The carriage holds a 5 kg spray head and runs along the front of a beam. Distances count forward from the beam's middle, heights from its pulley axis, lengths from the carriage's middle.

- Two guide blocks at ±57.5 mm, each 48 mm long in the body and 42 mm high, centred at height 0. Their mounting faces are 60.5 mm forward, each with four M5 threads, 7 mm deep, on 32 x 32 mm.
- The beam's top is at +35.
- Behind, a belt holder, its front 25.5 mm forward, brings a tongue 88.9 mm long, from +36 to +58, that reaches 47 mm forward. M5 screws draw it in at height 47: one from each end, 36 mm forward, and one from the front.
- The head bracket has a 22 mm spigot and eight M5 screws, in two rows 20 mm apart at 40 mm pitch. Where it meets the carriage, it reaches at most 25 mm above and below the spigot's middle.
- Either end may take a switch flag, on two M3 screws 65.5 mm forward, at heights of ±27 mm.

An emergency stop throws the head sideways with about 2 kN. Overspray. 80 a year.

The guide faces, the head's face and the notch must agree with each other, so the carriage is milled from one block of 6061-T6 and anodised.

It is 165 mm long, which just covers both guide bodies. A lip rests on their upper edges and carries the weight. The lower lip has 0.5 mm of play, so the blocks are not squeezed.

The head's face lies 70.5 mm forward, which leaves 10 mm over the guide blocks: room for M5 threads and for guide screws sunk 5.5 mm, below the face. A recess 22 mm across and 1.5 mm deep centres the spigot.

The notch is 89 mm long, 0.1 mm more than the tongue, so in an emergency stop its end walls help the screws. Its corners are relieved, to let the tongue seat. The upper front edge leans back by 30°.

The model, in OpenSCAD:

```openscad
// Carriage.

$fn = 96;

eps = 0.01;

M3 = 3;
M5 = 5;
CORE_M3 = 2.5;
CLEAR_M5 = 5.5;
CBORE = 9.5;
RUN_OUT = 2.5;
POINT_ANGLE = 140;
LEAD_IN = 0.5;
WIDTH = 65;
TOP = 35;
SIDE = WIDTH / 2;
GUIDE_H = 28;
GUIDE_W = 42;
GUIDE_HOLES = 32;
GUIDE_AT = 57.5;
CARRIAGE_L = 165;
CARRIAGE_TOP = 58;
CARRIAGE_FACE = 72;
FACE_HALF = 38;
SLOPE = 30;
CARRIAGE_END = CARRIAGE_L / 2;
CARRIAGE_RIDGE = CARRIAGE_FACE - (CARRIAGE_TOP - FACE_HALF) * tan(SLOPE);
DECK = TOP + 1;
RECESS_HALF = 25;
RECESS = 1.5;
TOOL_FACE = CARRIAGE_FACE - RECESS;
GUIDE_SEAT = SIDE + GUIDE_H;
JAW = 42.5;
JAW_PLAY = 0.5;
SEAM = 26;
TONGUE_L = 89;
TONGUE_END = 47;
NOTCH_RELIEF = 8;
TIE_Y = 36;
TIE_Z = 47;
TIE_GRIP = 28;
PULL_SEAT = 60;
TOOL_HOLES = [40, 20];
CENTRING_D = 22;
CENTRING_DEPTH = 1.5;
GUIDE_SCREW_SEAT = GUIDE_SEAT + 4.5;
END_HOLES = [for (s = [-1, 1]) [-65.5, s * 27]];
FLAG_THREAD = 6;

// A centred rectangular pattern.
function grid(pitch_a, pitch_b, count_a = 2, count_b = 2) =
    [for (i = [0 : count_a - 1], j = [0 : count_b - 1])
        [(i - (count_a - 1) / 2) * pitch_a, (j - (count_b - 1) / 2) * pitch_b]];

GUIDE_SCREWS = [for (s = [1, -1], p = grid(GUIDE_HOLES, GUIDE_HOLES)) [s * GUIDE_AT + p[0], p[1]]];
TOOL_PATTERN = grid(TOOL_HOLES[0], TOOL_HOLES[1], 4);

function cone_height(d, angle = POINT_ANGLE) = d / 2 / tan(angle / 2);

// Places on the front, their Z along its outward normal.
module facing_front(y, points)
    for (p = points)
        translate([p[0], -y, p[1]]) rotate([90, 0, 0]) children();

// Places on the end at side s, their Z along its outward normal.
module facing_end(s, points)
    for (p = points)
        translate([s * CARRIAGE_END, p[0], p[1]]) rotate([0, s * 90, 0]) children();

// A round hole down from z = 0.
module hole(r, depth)
    translate([0, 0, -depth]) cylinder(r = r, h = depth + eps);

module counter_bore_hole(r, bore_r, bore_depth, depth) {
    hole(r, depth);
    hole(bore_r, bore_depth);
}

// The room of a blind tapped hole: thread, run-out and drill point.
module tapped(d, core, depth) {
    r = core / 2;
    bottom = -depth - RUN_OUT;
    rotate_extrude()
        polygon([[0, eps], [0, bottom - cone_height(core)], [r, bottom],
                 [r, -depth], [d / 2, -depth], [d / 2, eps]]);
}

upper = GUIDE_W / 2;
lower = -GUIDE_W / 2 - JAW_PLAY;
outline = [
    [SEAM, DECK], [SEAM, CARRIAGE_TOP], [CARRIAGE_RIDGE, CARRIAGE_TOP], [CARRIAGE_FACE, FACE_HALF],
    [CARRIAGE_FACE, RECESS_HALF + RECESS], [TOOL_FACE, RECESS_HALF], [TOOL_FACE, -RECESS_HALF],
    [CARRIAGE_FACE, -RECESS_HALF - RECESS], [CARRIAGE_FACE, -FACE_HALF], [JAW, -FACE_HALF],
    [JAW, lower - LEAD_IN], [JAW + LEAD_IN, lower], [GUIDE_SEAT, lower], [GUIDE_SEAT, upper],
    [JAW + LEAD_IN, upper], [JAW, upper + LEAD_IN], [JAW, DECK]
];

// Notch for the belt holder's tongue, with a ledge and relieved corners
module notch() {
    rotate([90, 0, 0]) linear_extrude(TONGUE_END) {
        translate([-TONGUE_L / 2, DECK]) square([TONGUE_L, CARRIAGE_TOP - DECK + eps]);
        for (s = [-1, 1])
            translate([s * (TONGUE_L - NOTCH_RELIEF) / 2, DECK]) circle(d = NOTCH_RELIEF);
    }
    // Open the underside of the lip, behind the jaw
    translate([-TONGUE_L / 2, -JAW, DECK - eps])
        cube([TONGUE_L, JAW, CARRIAGE_TOP - DECK + 2 * eps]);
}

difference() {
    rotate([90, 0, 90])
        linear_extrude(CARRIAGE_L, center = true)
            polygon([for (p = outline) [-p[0], p[1]]]);
    notch();
    facing_front(TOOL_FACE, GUIDE_SCREWS)
        counter_bore_hole(CLEAR_M5 / 2, CBORE / 2, TOOL_FACE - GUIDE_SCREW_SEAT, TOOL_FACE);
    facing_front(TOOL_FACE, TOOL_PATTERN)
        hole(M5 / 2, TOOL_FACE);
    facing_front(TOOL_FACE, [[0, 0]])
        hole(CENTRING_D / 2, CENTRING_DEPTH);
    for (s = [-1, 1]) {
        facing_end(s, [[-TIE_Y, TIE_Z]])
            counter_bore_hole(CLEAR_M5 / 2, CBORE / 2, CARRIAGE_END - TONGUE_L / 2 - TIE_GRIP, CARRIAGE_END);
        facing_end(s, END_HOLES)
            tapped(M3, CORE_M3, FLAG_THREAD);
    }
    facing_front(CARRIAGE_FACE, [[0, TIE_Z]])
        counter_bore_hole(CLEAR_M5 / 2, CBORE / 2, CARRIAGE_FACE - PULL_SEAT, CARRIAGE_FACE);
}
```
